- 200,000 a year of the lower body of a 78 g indoor quadcopter. It covers a circuit board and carries the battery pack.
- Datum: middle of the rotors; y aft, z up from the floor it lands on.
- Frame floor above: underside z 23.4, 0.7 thick, locating holes of 1.7 at (±15.8, -3.8). An opening in it ends at y 57 between x 6 and 8.4 on each side. Screws of 1.4 x 5 rise at (±10.6, -18) and (±12.3, 49).
- Pack slides in from the tail to y -4: top z 16, neck 15.2 wide, flange 19.2 wide from z 17. Its 8 mm latch needs a catch near y 59, z 22 to 23.3.
- Pull on that catch: 5 N in a knock, plus 4 N from two spring contacts.
- Contacts hang at x ±3.4, backs at y -7.1, down to z 3.3.
- Downward camera: 5 mm barrel at (0, -19.5), front at z 7.1.
- Warm board at z 16.1 with two status lamps near y -31.
- Front camera, 22 mm wide, tilts about y -53, z 39.5 until it looks straight down, and sweeps a radius of 19.9 mm. For its swing and view, x ±11.9 stays open ahead of y -39.3.

The pack's own shell can serve as the rear underside, so behind y -4 this part is only a band above the pack. In front it is a hull, 2 mm clear of the floor at its lowest. It is moulded in polypropylene with 0.7 mm walls.

Two ledges carry the pack. The slot between them is 15.6 mm wide, so the 19.2 mm flange rests on 1.8 mm each side. Slot and mouth widen at the tail to guide the pack in.

A 9 N pull would bow a thin bar over the mouth. Two hooks, one each side of the latch, therefore reach up into the opening in the frame's floor and bear on its rear edge, with 0.1 mm play. Two 1.5 mm pins find the locating holes.

A wall, at its top 0.9 mm thick and 0.1 mm behind the contacts, takes their push, with a rib between them to keep them apart. The camera passes through a lead-in to a 5.2 mm seat over a 3 mm opening. Five slots of 1.6 x 10 mm cool the board and show its lamps.

The part in CadQuery (millimetres):

```python
"""Belly. The lower body: a cover for the video board, with the seat of the downward camera, the wall behind the contacts and the rails of the battery bay. No lead ties it to the frame."""

import math
import cadquery as cq

FLOOR_Z = 23.4
SEAM_Z = 30.6
WALL = 0.7
DRAFT = 0.55
HULL_ROWS = [(-53, 17.2, 24), (-23, 18, 2), (37, 18, 2), (63, 15.1, 2)]  # y, half width at the seam, height of the keel
HULL_LEAN, HULL_R = 0.11, 4
TAIL_Y, TAIL_PROFILE = 36.5, ((22.7, 0), (24.5, 16), (25, SEAM_Z), (24, 44))  # the tail is round about this line: radius, height
CHEEK_Y = -52
RECESS_X = 11.9
BULKHEAD_Y = -39.3
PLAY = 0.2
VIDEO_Z = 16.1
BELLY_SCREWS, TAIL_SCREWS, BODY_SCREW_Z = ((-10.6, -18), (10.6, -18)), ((-12.3, 49), (12.3, 49)), 22.6
BELLY_PIN, BELLY_PIN_D = (15.8, -3.8), 1.5  # one on each side finds the floor
BODY_SCREW = (1.4, 5)
WELL_D = 3.1
STERN_HOOK_X, STERN_HOOK_Y, STERN_HOOK_H = (6.3, 7.9), 57, 1.6  # a hook on each side of the latch; the edge of the floor that it holds on to; its height
FLOW_Y = -19.5
FLOW_Z = 7.1
FLOW_D = 5
FLOW_LEAD_IN = 0.7
VENT_Y, VENT, VENT_PITCH, VENTS = -30.8, (1.6, 10), 4, 5  # they cool the video board and show its status lamps
PACK_Y, PACK_TOP, PACK_LEAD_IN = -4, 16, (2.4, 1)  # shoulders and flanges taper to the nose: length, height
BAY_FRONT, BAY_BACK = (-5.3, -5.05), (-4.4, -4.2, -4.3)  # the wall that closes the bay: y of its faces from the keel up
BAY_WINDOW_X, MOUTH_EASE = (7.1, 14.5), 1.2
RAIL_NECK, RAIL_FLANGE, RAIL_Z = 7.6, 9.6, 17
LEDGE_WINDOW_X, LEDGE_WINDOW_Y, LEDGE_WINDOW_L, LEDGE_END, STERN_R = (10.2, 14.9), (5.5, 21.5, 37.5), 14, (52, 56), 23.1
LATCH_W = 8
LATCH_Z = 20
LATCH_T = 1.9
LATCH_PLAY = 0.1
CONTACT_Y = -7.1
SLOPE = math.tan(math.radians(DRAFT))


def polar(r, angle, centre=(0, 0)):
    return centre[0] + r * math.cos(math.radians(angle)), centre[1] + r * math.sin(math.radians(angle))


def block(x0, x1, y0, y1, z0, z1):
    return cq.Workplane(origin=(x0, y0, z0)).box(x1 - x0, y1 - y0, z1 - z0, centered=False)


def rib(x0, x1, y0, y1, root, tip):
    """A drafted rib or pocket along z, with these sizes at its tip."""
    w, l, g = abs(x1 - x0), abs(y1 - y0), SLOPE * abs(tip - root)
    return (
        cq.Workplane(origin=((x0 + x1) / 2, (y0 + y1) / 2, root))
        .rect(w + 2 * g, l + 2 * g)
        .workplane(offset=tip - root)
        .rect(w, l)
        .loft(ruled=True)
    )


def peg(d, root, tip, at=(0, 0)):
    """A drafted post or cored hole along z, of diameter d at its tip."""
    h = abs(tip - root)
    return cq.Workplane(obj=cq.Solid.makeCone(d / 2 + SLOPE * h, d / 2, h, cq.Vector(*at, root), cq.Vector(0, 0, tip - root)))


def across(points, x0, x1):
    """A side view (y, z) drawn out along x."""
    return cq.Workplane("YZ", origin=(x0, 0, 0)).polyline(points).close().extrude(x1 - x0)


def lengthwise(points, y0, y1):
    """A cross section (x, z) drawn out along y."""
    return cq.Workplane("XZ", origin=(0, y0, 0)).polyline(points).close().extrude(y0 - y1)


def turned(points, at=(0, 0)):
    """A profile (radius, z) turned about an upright line."""
    return cq.Workplane("XZ").polyline(points).close().revolve(360, (0, 0), (0, 1)).translate((*at, 0))


def both_sides(left):
    return left.mirror("YZ", union=True)


def tail_scrap(wall):
    """What lies behind the rounded tail."""
    profile = [(r - wall, z) for r, z in TAIL_PROFILE]
    return block(-30, 30, 48, 70, 1, 43).cut(turned([(0, 0), *profile, (0, profile[-1][1])], (0, TAIL_Y)))


def hull(wall):
    """The lower body from its keel up past the seam, or with wall the room in it."""
    sections, top = [], SEAM_Z + 3 + wall
    for k, (y, w, keel) in enumerate(HULL_ROWS):
        r, y, keel = HULL_R - wall, y + wall * (0.33 if k < 2 else 0), keel + wall * 1.02
        centre = (w - wall - HULL_LEAN * (SEAM_Z - keel - r) - r, keel + 0.15 + r)
        a = [polar(r, -89.2, centre), polar(r, -48, centre), polar(r, -6.3, centre), (w - wall + HULL_LEAN * (top - SEAM_Z), top)]
        b = [(-x, z) for x, z in a[::-1]]
        section = (
            cq.Workplane("XZ", origin=(0, y, 0))
            .moveTo(0, keel)
            .lineTo(*a[0])
            .threePointArc(a[1], a[2])
            .lineTo(*a[3])
            .lineTo(*b[0])
            .lineTo(*b[1])
            .threePointArc(b[2], b[3])
            .close()
        )
        sections.append(section.val())
    return cq.Workplane(obj=cq.Solid.makeLoft(sections, True)).cut(tail_scrap(wall))


def bay_mouth():
    """The notch in the tail for the pack's rail and latch: wider and higher than the rail, so that the pack's nose finds the ledges."""
    wide, high, top = RAIL_FLANGE + MOUTH_EASE, RAIL_Z + WALL + PACK_LEAD_IN[1] + MOUTH_EASE, LATCH_Z + LATCH_T + LATCH_PLAY
    half = [(wide + 0.1, PACK_TOP - 1), (wide, high), (LATCH_W / 2 + 0.8, top)]
    return lengthwise([*half, *((-x, z) for x, z in half[::-1])], LEDGE_END[1], 70)


def stern_hook():
    """Passes the pull of the pack's latch from the bar over the bay's mouth into the frame's floor."""
    face, back, top = STERN_HOOK_Y - LATCH_PLAY, STERN_HOOK_Y + 2, FLOOR_Z + STERN_HOOK_H
    floor_room = [(face, FLOOR_Z), (back + 1, FLOOR_Z), (back + 1, top), (face - 0.35, top), (face, FLOOR_Z + WALL)]
    return rib(*STERN_HOOK_X, LEDGE_END[1] + 0.05, back, LATCH_Z, top).cut(across(floor_room, 0, RAIL_FLANGE))


def bay_windows():
    """The wall of the bay is open on both sides of the contacts, up from the keel, and right across, down from the rim."""
    x0, x1 = BAY_WINDOW_X
    return both_sides(rib(x0, x1 - 2, BAY_FRONT[0], 0, 0, PACK_TOP - 2)), rib(-x1, x1, PACK_Y - 1.6, 0, FLOOR_Z + 1, RAIL_Z + 1)


def contact_lanes():
    half = BAY_WINDOW_X[0] - WALL - 0.15
    return rib(-half, half, CONTACT_Y + 0.1, PACK_Y, FLOOR_Z, HULL_ROWS[1][2] + WALL + 0.25)


ledge, keel, lane = PACK_TOP + 0.2, HULL_ROWS[1][2] + WALL, BAY_WINDOW_X[0] - WALL

room = (
    hull(WALL)
    .cut(across([(70, 0), (BAY_FRONT[0], 0), (BAY_FRONT[1], FLOOR_Z + 1), (BAY_BACK[2], FLOOR_Z + 1), (BAY_BACK[1], ledge + WALL), (70, ledge + WALL)], -25, 25))
    .cut(rib(-RECESS_X - WALL - 0.1, RECESS_X + WALL + 0.1, -70, BULKHEAD_Y + WALL + 0.2, 5, FLOOR_Z + 1))
    .cut(block(-12.5, 12.5, HULL_ROWS[1][0] - 1, 0, 0, keel + 1).cut(hull(WALL + 0.12)))  # the keel is a little thicker
)

posts = both_sides(peg(BELLY_PIN_D + 0.4, ledge + 0.3, FLOOR_Z, BELLY_PIN))
for at in BELLY_SCREWS:
    posts = posts.union(peg(WELL_D + 2 * WALL, 0, FLOOR_Z, at))
for x, y in TAIL_SCREWS:
    posts = posts.union(peg(WELL_D + 2 * WALL, ledge + 0.3, FLOOR_Z, (x, y)))
    posts = posts.union(rib(x * 1.05, x * 1.5, y - 1.2, y + 1.2, ledge + 0.3, FLOOR_Z))
posts = posts.union(turned([(0, 0), (5, 0), (FLOW_D / 2 + FLOW_LEAD_IN + WALL + 0.05, FLOW_Z - 3.4), (FLOW_D / 2 + FLOW_LEAD_IN + WALL, FLOW_Z + 1.8), (0, FLOW_Z + 1.8)], (0, FLOW_Y)))
for y in LEDGE_WINDOW_Y[:-1]:
    posts = posts.union(both_sides(rib(LEDGE_WINDOW_X[0], 18, y + LEDGE_WINDOW_L / 2 + 0.65, y + LEDGE_WINDOW_L / 2 + 1.35, ledge + 0.3, ledge + 2.4)))
posts = posts.union(rib(-13, 13, 50, 70, ledge + 0.3, FLOOR_Z).cut(peg(2 * STERN_R, FLOOR_Z + 1, ledge, (0, TAIL_Y))))
posts = posts.intersect(hull(WALL / 2))

# each contact hangs in a lane, with its back on this wall
face, t = CONTACT_Y - 0.1, WALL + 0.2
backing = (
    rib(-lane - WALL, lane + WALL, face - t, face, keel - 0.4, PACK_TOP)
    .union(both_sides(rib(lane, lane + WALL + 0.05, face - 0.3, PACK_Y - 0.9, keel - 0.4, PACK_TOP - 0.1)))
    .union(rib(-t / 2, t / 2, face - 0.3, PACK_Y - 1.2, keel - 0.4, PACK_TOP - 2))
)

belly = (
    hull(0)
    .cut(block(-25, 25, -60, 70, FLOOR_Z, 40))
    .cut(block(-25, 25, -60, CHEEK_Y + 2, 0, FLOOR_Z))
    .cut(across([(70, 0), (BAY_BACK[0], 0), (BAY_BACK[1], ledge), (70, ledge)], -25, 25))
    .cut(rib(-RECESS_X, RECESS_X, -70, BULKHEAD_Y, 5, FLOOR_Z + 1))
    .cut(room)
    .union(posts)
    .union(both_sides(turned([(0, FLOOR_Z - 1), (BELLY_PIN_D / 2, FLOOR_Z - 1), (BELLY_PIN_D / 2, FLOOR_Z + 0.8), (WALL / 2, FLOOR_Z + 2), (0, FLOOR_Z + 2)], BELLY_PIN)))
    .union(both_sides(stern_hook()))
)

# Rails with their lead-in, the mouth of the bay and the lanes of the contacts
half = [(RAIL_NECK + PLAY, BAY_BACK[1]), (RAIL_NECK + PLAY, LEDGE_END[0]), (RAIL_NECK + PLAY + MOUTH_EASE, LEDGE_END[1] + 0.1)]
rails = cq.Workplane(origin=(0, 0, PACK_TOP - 1)).polyline([*half, *((-x, y) for x, y in half[::-1])]).close().extrude(2.5)
for openings in (rails, bay_mouth(), *bay_windows(), contact_lanes()):
    belly = belly.cut(openings)
belly = belly.union(backing)

for at in BELLY_SCREWS:
    belly = belly.cut(peg(WELL_D, 0, BODY_SCREW_Z, at))
for at in TAIL_SCREWS:
    belly = belly.cut(peg(WELL_D, PACK_TOP, BODY_SCREW_Z, at))
screw_holes = (
    cq.Workplane(origin=(0, 0, BODY_SCREW_Z - 1))
    .pushPoints([*BELLY_SCREWS, *TAIL_SCREWS])
    .circle((BODY_SCREW[0] + 0.3) / 2)
    .extrude(FLOOR_Z + 2 - BODY_SCREW_Z)
)

seat = (FLOW_D + PLAY) / 2
window = [(0, 1), (3.9, 1), (2.3, FLOW_Z - 1.2), (1.5, FLOW_Z - 0.5), (1.5, FLOW_Z), (seat, FLOW_Z), (seat, FLOW_Z + 0.8), (seat + FLOW_LEAD_IN, FLOW_Z + 1.9), (0, FLOW_Z + 1.9)]

vents = (
    cq.Workplane(origin=(0, VENT_Y, 0))
    .rarray(VENT_PITCH, 1, VENTS, 1)
    .slot2D(VENT[1], VENT[0], 90)
    .extrude(VIDEO_Z - 1)
)

ledge_windows = (
    cq.Workplane(origin=(0, 0, PACK_TOP))
    .pushPoints([(side * sum(LEDGE_WINDOW_X) / 2, y) for side in (1, -1) for y in LEDGE_WINDOW_Y])
    .rect(LEDGE_WINDOW_X[1] - LEDGE_WINDOW_X[0], LEDGE_WINDOW_L)
    .extrude(1.2)
    .edges("|Z")
    .fillet(1)
)

result = belly.cut(screw_holes).cut(turned(window, (0, FLOW_Y))).cut(vents).cut(ledge_windows)
```
